Three spare duct openings in a rangehood's casing are shut by screwed-on covers. Each needs a seal.

The opening is a round-ended slot, 230 x 80 mm, in a wall 96 mm wide, of which the bends leave 91 mm flat. Two 3.5 mm tapping screws hold the cover, on the slot's long axis at 123 mm either side of its centre. They go right through the wall. The cover is 3 mm steel and will follow your outline. The seal stays on the cover when that is taken off.

It holds against 250 Pa of suction, and the lowest one also against spilt liquid until the casing is emptied. Laser-cut sheet is flat to a few tenths of a millimetre. With three to a hood, that makes 6,000 a year.

With only two screws, the seal must be soft enough to close everywhere under a light load. Closed-cell foam 2 mm thick, meant to be squeezed to 1.4 mm, has 0.6 mm in hand for uneven sheet.

The outline is a round-ended slot of 262 x 92 mm round the 230 x 80 mm opening. That gives a 6 mm band along the sides, within the 96 mm wall. At least 5 mm of it lies on the flat; the last 1 mm at the rear lies over the bend, which falls away by only 0.3 mm there. The ends are 16 mm wide because the screws pass through them. Each 4 mm hole keeps 6 mm of foam both towards the opening and towards the outer edge. That does not seal the screw itself: on the bottom port, liquid can follow the thread down through the wall and out under the head. The two screws there are therefore fitted with neutral silicone on the thread and under the head, and again each time the cover is put back.

The piece is flat with no thin webs, so a steel-rule die cuts it in one stroke. It is glued to the cover. Its tightness against liquid should be tried on the bottom port.

CAD program (CadQuery, mm):

```python
"""Cover gasket."""

import cadquery as cq

SIDES = (-1, 1)
SEAL_T = 2
GASKET_HOLE = 4
OVAL_L = 230
OVAL_W = 80
COVER_L = 262
COVER_W = 92
COVER_PITCH = 246
COVER_HOLES = [(s * COVER_PITCH / 2, 0) for s in SIDES]  # on the bottom port the screws are fitted with neutral silicone


gasket = (
    cq.Workplane("XY")
    .slot2D(COVER_L, COVER_W)
    .slot2D(OVAL_L, OVAL_W)
    .extrude(-SEAL_T)
    .pushPoints(COVER_HOLES)
    .hole(GASKET_HOLE)
)

result = gasket
```
